The oil filler of a generator's engine needs a stopper that also shows the oil level. The user unscrews it by hand, without a tool.

- The filler's neck leans 45° outward. Its mouth is the datum, with depths taken along its axis.
- Thread: 18 mm, pitch 2.5 mm, to 24 mm deep. Below that the neck is 15.5 mm wide to 27 mm, then open into the sump to at least 45 mm.
- The neck's face is 25 mm across. An O-ring of 18 mm bore and 2 mm cord seals on it.
- Full level is the mouth's lower lip, so the surface crosses the axis 9 mm deep.
- A dipper on the connecting rod splashes the oil and reaches 19.6 mm below full level. The part must show oil down to there.
- Hot engine oil, crankcase pulses and shaking.
- Yearly need: 30,000.

Stopper, grip and stick can be one moulding, so nothing can come loose and fall into the sump. Glass-filled nylon stands hot oil and makes a firm thread. Two slides form that thread, and 30,000 a year carry the mould.

- **Stick.** It tapers from 7 by 3 mm to 4.6 by 1.8 mm and ends 40 mm deep. On a 45° slope that is (40 - 9) x 0.707 = 22 mm below full level, just past the dipper's reach. A dry stick therefore means that the dipper no longer finds oil.
- **Seal.** A 26 mm collar stands 1.6 mm above the mouth and squeezes the 2 mm ring by 0.4 mm.
- **Thread.** It is 12 mm long, nearly five turns.
- **Core.** A solid 18 mm plug would sink as it cools. I hollow it to 11.5 mm and leave a 2.6 mm web across.
- **Grip.** The web runs on upward as a fin, 23 mm wide and 14.5 mm high, so the hand's torque goes straight into the plug.

CAD program (FreeCAD, mm):

```python
"""Dipstick."""

import math
import FreeCAD as App
import Part
from FreeCAD import Vector

DRAFT = 1  # degrees, mouldings
OIL_THREAD = 18


def tile(w, h, r, z):
    """A rectangular wire with rounded corners, centred on the Z axis at height z."""
    x, y = w / 2 - r, h / 2 - r
    arcs = []
    for cx, cy, start in [(-x, -y, 180), (x, -y, 270), (x, y, 0), (-x, y, 90)]:
        points = []
        for angle in (start, start + 45, start + 90):
            a = math.radians(angle)
            points.append(Vector(cx + r * math.cos(a), cy + r * math.sin(a), z))
        arcs.append(points)
    edges = []
    for k, points in enumerate(arcs):
        edges.append(Part.LineSegment(arcs[k - 1][2], points[0]).toShape())
        edges.append(Part.Arc(*points).toShape())
    return Part.Wire(edges)


# threaded plug and its head
plug = Part.makeCylinder(OIL_THREAD / 2, 13.6, Vector(0, 0, -12))
head = Part.makeCylinder(13, 2.9, Vector(0, 0, 1.6))
body = plug.fuse(head).removeSplitter()

# hollow on both sides of a web, narrowing towards its floor
depth = 14
taper = depth * math.tan(math.radians(DRAFT))
radius = (OIL_THREAD - 6.5) / 2
hollow = Part.makeCone(radius - taper, radius, depth, Vector(0, 0, -9.5))
web = Part.Face(Part.makePolygon([
    Vector(-1.3 - taper, -OIL_THREAD / 2, -9.5),
    Vector(1.3 + taper, -OIL_THREAD / 2, -9.5),
    Vector(1.3, -OIL_THREAD / 2, 4.5),
    Vector(-1.3, -OIL_THREAD / 2, 4.5),
    Vector(-1.3 - taper, -OIL_THREAD / 2, -9.5),
])).extrude(Vector(0, OIL_THREAD, 0))
body = body.cut(hollow.cut(web))

# grip, with its far edges rounded
taper = 14.5 * math.tan(math.radians(0.75))
grip = Part.makeLoft([
    tile(2.6, 23, 0.8, 4.5),
    tile(2.6 - 2 * taper, 23 - 2 * taper, 0.8 - taper, 19),
], True, True)
grip = grip.makeFillet(0.5, [e for e in grip.Edges if abs(e.CenterOfMass.z - 19) < 1e-3])

# blade
blade = Part.makeLoft([tile(3, 7, 0.8, -12), tile(1.8, 4.6, 0.6, -40)], True, True)

result = body.multiFuse([grip, blade]).removeSplitter()
Part.show(result)
```
